- Keeps chips and coolant out of the central chamber of a three-jaw gripper.
- It lies on the body's top face, which is the datum. The chamber under it is 96 mm across.
- Three M4 threads in that face, at radius 55.5 mm and 90°, 210° and 330°.
- Three jaws at 30°, 150° and 270° slide outward from the closed position. Their finger pads are 42 mm wide, begin at radius 62 mm when closed and stand 3.5 mm above the face.
- Inboard of the pads the jaws run 0.3 mm below the face; the wedge in the chamber rises to 0.9 mm below it.
- Fingers may reach over the centre at pad height, so nothing may stand higher.
- Wet workshop, frequent wiping; 150 a year.

With moving parts just under the face and fingers just over it, the cover has to be a flat plate less than 3.5 mm thick. I take 3 mm of 304 stainless: it stays 0.5 mm below the pads and needs no coating against coolant.

A 130 mm disc overlaps the chamber by 17 mm. Its full radius of 65 mm would hit the closed pads at 62 mm, so three flats cut it back to 61 mm there and leave a 1 mm gap.

The cover alone keeps out coarse chips, but neither fine ones nor coolant: over each jaw a slit 0.3 mm high and 42 mm wide stays open, and coolant can creep in and carry chips thinner than the slit with it. For wet work I therefore prescribe sealing air, 300 l/min of free air through the body's G1/8 purge port, so that air blows out through these slits. Together they open 3 × 42 × 0.3 = 38 mm². The jaws' guides leak too, but if only a third of the air, 100 l/min, leaves through the slits, it does so at 44 m/s. That takes about 12 mbar in the chamber, which holds back some 120 mm of coolant, far more than can stand on the body's face. The user connects the air in place of the port's protective plug and keeps it on whenever the gripper is wet. It won't stop a jet aimed straight into a slit, so coolant nozzles must point elsewhere.

The screws must not stand proud either. Their 9 mm countersinks are 2.1 mm deep, which the sheet can hold with metal left underneath. The outline is laser cut, which needs no tool at this volume; drilling, countersinking and deburring follow. A sharp laser-cut edge, 3 mm above the face, can cut a hand that wipes the cover, so the outline's upper edge has a 0.3 mm chamfer all round.

The model, in CadQuery:

```python
"""Cover."""

import cadquery as cq

JAW_ANGLES = (270, 150, 30)
SHOULDER_ANGLES = (90, 210, 330)
COVER_D, COVER_T, COVER_FLAT_R = 130, 3, 61
COVER_SCREW_R = 55.5
COVER_HOLE_D, COVER_SINK_D = 4.8, 9  # for ISO 10642 M4
EDGE_BREAK = 0.3  # spares the hand that wipes the cover; deburr all other edges


cover = (
    cq.Workplane("XY")
    .circle(COVER_D / 2)
    .extrude(COVER_T)
    .cut(
        cq.Workplane("XY")
        .polarArray(COVER_FLAT_R + COVER_D / 2, JAW_ANGLES[0], 360, len(JAW_ANGLES))
        .rect(COVER_D, COVER_D)
        .extrude(COVER_T)
    )
    .faces(">Z")
    .edges()
    .chamfer(EDGE_BREAK)
    .faces(">Z")
    .workplane(origin=(0, 0, COVER_T))
    .polarArray(COVER_SCREW_R, SHOULDER_ANGLES[0], 360, len(SHOULDER_ANGLES))
    .cskHole(COVER_HOLE_D, COVER_SINK_D, 90)
)

result = cover
```
